Everything in a pedestal's head hangs on this floor, which joins it to the central column. Yearly need: one.

Datum is the column's axis, bearings anticlockwise from +X. The column, a 100 mm tube, presses from below. Three M6 rods at radius 42 (30°, 150°, 270°) pull the floor onto it, 1400 N each. The head's wooden ring has a rebate 267 across, 3 deep, and swells a little; M4 screws go into aluminium posts glued into it, at radius 122, at 30°, 80°, 150°, 210°, 270° and 330°.

A visitor leaning on the rim brings 300 N and 45 N m. Two M4 screws from below, at radius 41 (0°, 180°), hold a centring ring. Warm air rises in the column and must get through. A cable in a grommet for a 20 mm hole passes at y = 30. An 8 mm hex key must pass at radius 97, at 55°, 200° and 320°. The underside faces a lamp.

The leaning visitor sets the thickness. A plate held at the column's edge and at the screws sees about 2.06 × 45 000 / (122 × 3²) = 84 MPa from the moment, and some 30 MPa from the direct load. The rods' pull bends it the same way over the column's edge and adds 6 × 3 × 1400 × 7 / (2π × 49 × 3²) = 64 MPa on average, which makes 178 MPa. Aluminium 5052-H32, the sheet chosen so far, mostly yields near 190, but is sold with a promise of only 130 to 160, so 3 mm of it isn't surely enough. The floor must be cut from 6061-T6 instead, which is promised to bear 240: 3 mm is then enough, with a quarter to spare, and also fills the rebate. Close to each rod the stress runs higher and may make the plate give a little, so the rods' nuts are tightened once more before the head is closed.

The disc is 264 across, which leaves the wood 1.5 mm to move all round. It is laser-cut with all its openings. The rods get 6.6 mm holes close inside the column's wall, so their pull has a lever of only 7 mm to bend the plate with.

The air holes, two of 18, and the 20 mm grommet hole lie within the column, where the plate is backed by its edge. Three 16 mm holes pass the key. The two holes for the centring ring are tapped M4 in the plate. White paint returns the lamp's light.

CAD program (CadQuery, mm):

```python
"""Console floor."""

import math

import cadquery as cq

POST_R = 122
POST_BEARINGS, CONSOLE_CLOCK = (0, 60, 120, 180, 240, 310), 30  # the head's screws lie at CONSOLE_CLOCK less each of these
PLATE_T = 3
DECK_D = 264
M4_CLEAR = 4.5
M6_CLEAR = 6.6
ANCHORS, ANCHOR_R = (55, 200, 320), 97  # bearings and radius of the holes for the 8 mm key
KEY_HOLE = 16
RODS = 3
ROD_R = 42
ROD_CLOCK = 30
HUB_SCREW_R = 41
HARNESS_Y, GROMMET_HOLE = 30, 20
FLOOR_VENT_D, FLOOR_VENT_R, FLOOR_VENTS = 18, 28, (210, 330)


def at_bearings(radius, bearings):
    return [(radius * math.cos(math.radians(a)), radius * math.sin(math.radians(a))) for a in bearings]


CONSOLE_BEARINGS = [CONSOLE_CLOCK - a for a in POST_BEARINGS]
CONSOLE_POST_AT = at_bearings(POST_R, CONSOLE_BEARINGS)
ANCHOR_AT = at_bearings(ANCHOR_R, ANCHORS)
FLOOR_VENT_AT = at_bearings(FLOOR_VENT_R, FLOOR_VENTS)

floor = (
    cq.Workplane("XY")
    .circle(DECK_D / 2)
    .pushPoints(CONSOLE_POST_AT).circle(M4_CLEAR / 2)
    .polarArray(ROD_R, ROD_CLOCK, 360, RODS).circle(M6_CLEAR / 2)
    .pushPoints(FLOOR_VENT_AT).circle(FLOOR_VENT_D / 2)
    .pushPoints([(-HUB_SCREW_R, 0), (HUB_SCREW_R, 0)]).circle(4 / 2)
    .pushPoints([(0, HARNESS_Y)]).circle(GROMMET_HOLE / 2)
    .pushPoints(ANCHOR_AT).circle(KEY_HOLE / 2)
    .extrude(PLATE_T)
)

result = floor
```
